A narrow window-release lever on a vehicle handle has to snap back after use. Its spring lives on the hinge rod, squeezed between the lever's two arms.

Datum: rod axis at the lever's centreline; x lengthwise, y down, z into the door.

- Rod 5 mm; arms' inner faces at x ±7.2; door skin 7.1 mm from the axis.
- Hook hole in the right arm, 32.5 mm from the axis at 54° from y towards z.
- The other end bears on a plastic shoulder, radius 6, centred at y 31, z 2.3, and lies between stops at about x -3 and 0.5, which stand at y 26 to 31.
- At least 350 N·mm at rest, no more than 750 after a 35° swing.
- 40,000 pieces a year, each good for 25,000 cycles in a damp cavity.

Width decides this one. With 14.4 mm between the arms I get 6.5 turns of 1.8 mm wire at a 1.85 mm pitch, 13.7 mm over the wire.

To keep the rate down with so few turns, the mean diameter grows to 11.2 mm. That makes 13 mm outside and leaves only 0.6 mm to the skin, even when the coil is centred. Wound 55° at rest it gives about 410 N·mm, and at full swing about 670.

The fixed leg leaves the coil at its left end, but the stops are near the middle. After 7 mm it is therefore bent aside by 12° to run between them. The hook is short and ends within the right arm.

Spring steel wire, formed on a CNC former, stress relieved, then zinc plated with yellow passivation and baked. I estimate about 1,340 MPa inside the coil at full swing, so a life test has to confirm it.

CAD program (CadQuery, mm):

```python
"""Lever spring, drawn as fitted at rest: already wound by 55°, so it is coiled with that much less wind.

The origin is on the rod's axis at the coil's right end, 5.7 mm to the right of the lever's centreline.
PIVOT and the bowl's sizes count from the handle's own zero. The bowl is the plastic recess whose shoulder carries the fixed leg.
"""

import cadquery as cq
from math import asin, atan2, cos, degrees, hypot, radians, sin, sqrt, tan

PIVOT_Y, PIVOT_Z = PIVOT = -68, 12.5
BOWL_FRONT, FRONT_LEAN = -43.8, 3
CREST_Y, CREST_Z, ROOF_R, SHOULDER_R = 28, 30, 240, 6
WIRE, COIL_R, PITCH, TURNS, HOOK_LENGTH = 1.8, 5.6, -1.85, 6, 2.5
BEND_R, FIXED_LEG = 3.4, 33
SPLAY_AT, SPLAY = 7, 12  # the fixed leg is bent aside to run between its stops
HOOK_REACH = 32.5
HOOK_ANGLE = 54


def polar(reach, angle, start=(0, 0)):
    return start[0] + reach * cos(radians(angle)), start[1] + reach * sin(radians(angle))


def tangent(point, above):
    """The direction, in y and z, of the line through point that passes so far above the rod's axis."""
    dy, dz = point[0] - PIVOT_Y, point[1] - PIVOT_Z
    return degrees(atan2(dz, dy) - asin(above / hypot(dy, dz)))


def shoulder_center():
    """The centre of the round between the bowl's leaning front and its arched roof."""
    lean = radians(FRONT_LEAN)
    foot = BOWL_FRONT + SHOULDER_R / cos(lean)
    dy, dz = foot - CREST_Y, ROOF_R - CREST_Z
    along = dy * sin(lean) + dz * cos(lean)
    rise = sqrt(along**2 - dy**2 - dz**2 + (ROOF_R - SHOULDER_R) ** 2) - along
    return foot + rise * sin(lean), rise * cos(lean)


def bent_wire(start, corner, end):
    """The edges of a line from start to end, rounded at the corner."""
    back, ahead = (start - corner).normalized(), (end - corner).normalized()
    trim = BEND_R / tan(back.getAngle(ahead) / 2)
    a, b = corner + back * trim, corner + ahead * trim
    return [
        cq.Edge.makeLine(start, a),
        cq.Edge.makeTangentArc(a, back * -1, b),
        cq.Edge.makeLine(b, end),
    ]


HOOK = polar(HOOK_REACH, HOOK_ANGLE, PIVOT)
SHOULDER = shoulder_center()

# The directions of both legs, and the turns between them.
# The hooked leg leaves the top of the coil; the fixed leg leaves the bottom and lies on the bowl's shoulder.
hooked_angle = tangent(HOOK, COIL_R)
fixed_angle = tangent(SHOULDER, -(COIL_R + SHOULDER_R + WIRE / 2))
turns = TURNS + (180 + fixed_angle - hooked_angle) / 360

# The corners of the wire: from the hook's tip to the coil, and from the coil to the fixed leg's tip.
elbow = cq.Vector(0, *polar(HOOK_REACH, HOOK_ANGLE))
way = cq.Vector(0, *polar(1, fixed_angle))
out = cq.Vector(PITCH * turns, *polar(COIL_R, fixed_angle - 90))
hooked = [
    elbow + cq.Vector(BEND_R + HOOK_LENGTH, 0, 0),
    elbow,
    cq.Vector(0, *polar(COIL_R, hooked_angle + 90)),
]
fixed = [
    out,
    out + way * SPLAY_AT,
    out + way * FIXED_LEG + cq.Vector((FIXED_LEG - SPLAY_AT) * tan(radians(SPLAY)), 0, 0),
]

coil_plane = cq.Plane(origin=(0, 0, 0), xDir=hooked[-1], normal=(-1, 0, 0))
coil = cq.Wire.makeHelix(abs(PITCH), abs(out.x), COIL_R, lefthand=True).moved(coil_plane.location)
path = cq.Wire.assembleEdges(bent_wire(*hooked) + coil.Edges() + bent_wire(*fixed))

result = (
    cq.Workplane("YZ", origin=hooked[0].toTuple())
    .circle(WIRE / 2)
    .sweep(path, transition="transformed")
)
```
